The fixed half of a wearable hoist's hip hinge. Datum: hip axis and mid-plane, x rearward, z up.

- Two cheeks, 23.2 mm apart, swing round it. Their bearings' inner rings (20.4 mm outside) flank the gap.
- It grips their 15 mm shaft, which has a 20 x 2.5 mm collar at one side of the gap.
- The trunk's lever, a tube 36.3 high and 20.4 wide inside with sharp corners, starts at x 34. Its outer wall's inside face lies 10 mm from mid-plane, with 5.5 mm holes at x 43 and 79, z ±12.5.
- A 10 mm pawl pin stands at x 72, z 4, pushed with 2.7 kN.
- Below hangs the leg's stem, 34 mm wide, its top 23 mm under the axis. This part must stop it 15° back and 90° forward.

At worst 143 N m passes into the lever. We build 100 a year, for damp, oily plants.

Shaft, lever, pawl pin and both stops meet here, so one block milled from two sides keeps them true to each other. I choose 7075-T6, anodised, for the threads and the stop faces.

The body is 22.2 mm thick. Only a 20 mm boss on one side and the shaft's collar on the other reach the full 23.2 mm, so the eye touches the inner rings and clears the cheeks by 0.5 mm. The bore is 0.03 mm under the shaft for a press fit.

The disc has a radius of 32 mm. A relief cut into it leaves two flanks, each 17 mm off the stem's centreline at its end of the swing: these are the stops.

The tang steps down to 35.3 × 20 mm and runs 58 mm into the lever, with bevelled edges to clear the sharp corners. It has four M5 threads and the pin's reamed seat. At the first pair of threads, 143 N m gives about 60 MPa. Two 3 mm blind holes lie in the rim.

The model, in build123d:

```python
"""Hip eye. The two flanks of the relief are the hip's end stops; the tang steps down into the lever, and its bevels clear the inside corners."""

import math
from collections import namedtuple
from build123d import *

X, Y, Z = Vector(1, 0, 0), Vector(0, 1, 0), Vector(0, 0, 1)
SIDE = Plane(origin=(0, 0, 0), x_dir=X, z_dir=-Y)  # sketches in (x, z)
BOTH = (-1, 1)
CUT = Mode.SUBTRACT
PITCH = {3: 0.5, 4: 0.7, 5: 0.8, 6: 1, 8: 1.25, 10: 1.5, 12: 1.75}
LEAD_IN = 0.5
PRESS = 0.03
HIP_RANGE = (-15, 90)
OUTER_WALL = 1.4
INNER_H = 22.225
OUTER_FACE = INNER_H / 2 + OUTER_WALL  # the lever's outer face, from mid-plane
FORK_GAP = 23.2
HUB_R, HIP_EYE_R, BOSS_D, CORNER_R = 19, 32, 20, 3.5
SHAFT_D = 15
SHAFT_COLLAR = 2.5
RIM_HOLES = (100, 125)  # degrees round the hip eye from its tang
STEM = 17
HIP_TANG = 92
HIP_TANG_H = 35.3
TANG_BEVEL = 1
PIN_PLAY = 0.03
LEVER_X = (34, 222)
LEVER_SCREWS = (43, 79)
LEVER_SCREW_Z = 12.5
LEVER_WALL = 2.5
LEVER_SEAT = OUTER_FACE - LEVER_WALL  # the tang is drawn against the lever's outer wall
PAWL_AT = (72, 4)
PAWL_PIN = (10, 36)
Bore = namedtuple("Bore", "at along d depth kind blind mouth", defaults=("drill", False, 0))  # kind: drill, tap, ream, bore or flat
Turn = namedtuple("Turn", "start end into out radius")


def turned(point, angle):
    a = math.radians(angle)
    return point[0] * math.cos(a) - point[1] * math.sin(a), point[0] * math.sin(a) + point[1] * math.cos(a)


def turns(points, radii):
    """The arcs that round the inner corners of a line."""
    points, out = [Vector(p) for p in points], []
    for a, b, c, r in zip(points, points[1:], points[2:], radii):
        u, v = (b - a).normalized(), (c - b).normalized()
        back = r * math.tan(math.radians(u.get_angle(v)) / 2)
        out.append(Turn(b - u * back, b + v * back, u, v, r))
    return out


def joined(start, bends, end):
    edges, here = [], Vector(start)
    for t in bends:
        if (t.start - here).length > 1e-6:
            edges.append(Edge.make_line(here, t.start))
        if t.radius:
            edges.append(Edge.make_tangent_arc(t.start, t.into, t.end))
        here = t.end
    return Wire(edges + ([Edge.make_line(here, end)] if (Vector(end) - here).length > 1e-6 else []))


def outline(corners):
    """A sketch through corners (u, v), or (u, v, radius) where they are rounded."""
    points = [c[:2] for c in corners]
    bends = turns([points[-1], *points, points[0]], [c[2] if len(c) > 2 else 0 for c in corners])
    return Face(joined(bends[-1].end, bends, bends[-1].end))


def oblong(u0, u1, v0, v1, r=0):
    return [(u0, v0, r), (u1, v0, r), (u1, v1, r), (u0, v1, r)]


def pad(plane, sketch, start, end, mode=Mode.ADD):
    face = outline(sketch) if isinstance(sketch, list) else sketch
    extrude(plane.offset(start) * face, end - start, dir=plane.z_dir, mode=mode)


def block(x0, x1, y0, y1, z0, z1, r=0, mode=Mode.ADD):
    pad(Plane.XY, oblong(x0, x1, y0, y1, r), z0, z1, mode)


def boss(at, along, d, length, mode=Mode.ADD):
    add(Solid.make_cylinder(d / 2, length, Plane(at, z_dir=along)), mode=mode)


def spin(profile, plane=Plane.XY, mode=Mode.ADD):
    """Revolves corners (radius, z) about the plane's normal."""
    revolve(plane.location * (SIDE * outline(profile)), Axis(plane.origin, plane.z_dir), mode=mode)


def pilot_depth(hole):
    return hole.depth + 3 * PITCH[hole.d]


def drill(holes):
    for h in holes:
        r, sink = h.d / 2, max(h.mouth - h.d, 0) / 2
        profile = [(0, 0), *([(r + sink, 0)] if sink else []), (r, sink), (r, h.depth)]
        if h.kind == "tap" and h.blind:
            core = (h.d - PITCH[h.d]) / 2
            profile += [(core, h.depth), (core, pilot_depth(h)), (0, pilot_depth(h) + 0.6 * core)]
        else:
            profile += [(0, h.depth + 0.3 * h.d * (h.blind and h.kind == "drill"))]
        spin(profile, Plane(h.at, z_dir=h.along), CUT)


COLLAR_SEAT = FORK_GAP / 2 - SHAFT_COLLAR
SHAFT_HOLES = [Bore((0, INNER_H / 2, 0), -Y, BOSS_D + 1, INNER_H / 2 - COLLAR_SEAT, "flat", True),
               Bore((0, COLLAR_SEAT, 0), -Y, SHAFT_D - PRESS, FORK_GAP - SHAFT_COLLAR, "ream", mouth=SHAFT_D + 2 * LEAD_IN)]
HIP_EYE_HOLES = SHAFT_HOLES + [Bore((x, INNER_H / 2, s * LEVER_SCREW_Z), -Y, 5, INNER_H, "tap") for x in LEVER_SCREWS for s in BOTH]
PAWL_SEAT = Bore((PAWL_AT[0], -LEVER_SEAT, PAWL_AT[1]), Y, PAWL_PIN[0] + PIN_PLAY, 2 * LEVER_SEAT, "ream")
HIP_RIM_HOLES = [Bore(out * HIP_EYE_R, -out, 3, 5, blind=True) for a in RIM_HOLES for out in [X.rotate(Axis.Y, -a)]]
BEVEL_FROM, BEVEL_Z, BEVEL_DEPTH = LEVER_X[0] - 1, HIP_TANG_H / 2 + 1, TANG_BEVEL + 1  # the bevels run out in a cone


def eye(sketch, holes):
    pad(SIDE, sketch, -INNER_H / 2, INNER_H / 2)
    boss((0, -FORK_GAP / 2, 0), Y, BOSS_D, FORK_GAP / 2)  # this boss and the shaft's collar bear on the inner rings only
    drill(holes)


def at_radius(sketch, r):
    return [v for v in sketch.vertices() if abs(math.hypot(v.X, v.Y) - r) < 0.01]


back, front = [-a for a in HIP_RANGE]
with BuildPart() as part:
    with BuildSketch(mode=Mode.PRIVATE) as side:
        Circle(HIP_EYE_R)
        add(outline([(0, 0), turned((STEM, 0), back), turned((STEM, -60), back), (-60, -60), turned((-STEM, -60), front), turned((-STEM, 0), front)]), mode=CUT)
        Circle(HUB_R)
        add(outline(oblong(0, HIP_TANG, -HIP_TANG_H / 2, HIP_TANG_H / 2, 3)) - outline([(-1, 0), turned((STEM, 0), back), turned((STEM, -60), back), (-1, -60)]))
        fillet(at_radius(side, HUB_R) + [v for v in at_radius(side, HIP_EYE_R) if abs(abs(v.Y) - HIP_TANG_H / 2) < 0.01], CORNER_R)
    eye(side.sketch, [*HIP_EYE_HOLES, *HIP_RIM_HOLES, PAWL_SEAT])
    for a in BOTH:
        block(BEVEL_FROM, HIP_TANG, a * LEVER_SEAT, a * OUTER_FACE, -BEVEL_Z, BEVEL_Z, mode=CUT)
        for b in BOTH:
            y, z, reach = a * (LEVER_SEAT - BEVEL_DEPTH), b * BEVEL_Z, BEVEL_DEPTH + LEVER_WALL
            spin([(0, 0), (reach, reach), (0, reach)], Plane((BEVEL_FROM, y, z), x_dir=Z * b, z_dir=Y * a), CUT)
            pad(Plane.YZ, [(y, z), (y + a * reach, z - reach), (y + a * reach, z + reach)], BEVEL_FROM, HIP_TANG, CUT)

result = part.part
```
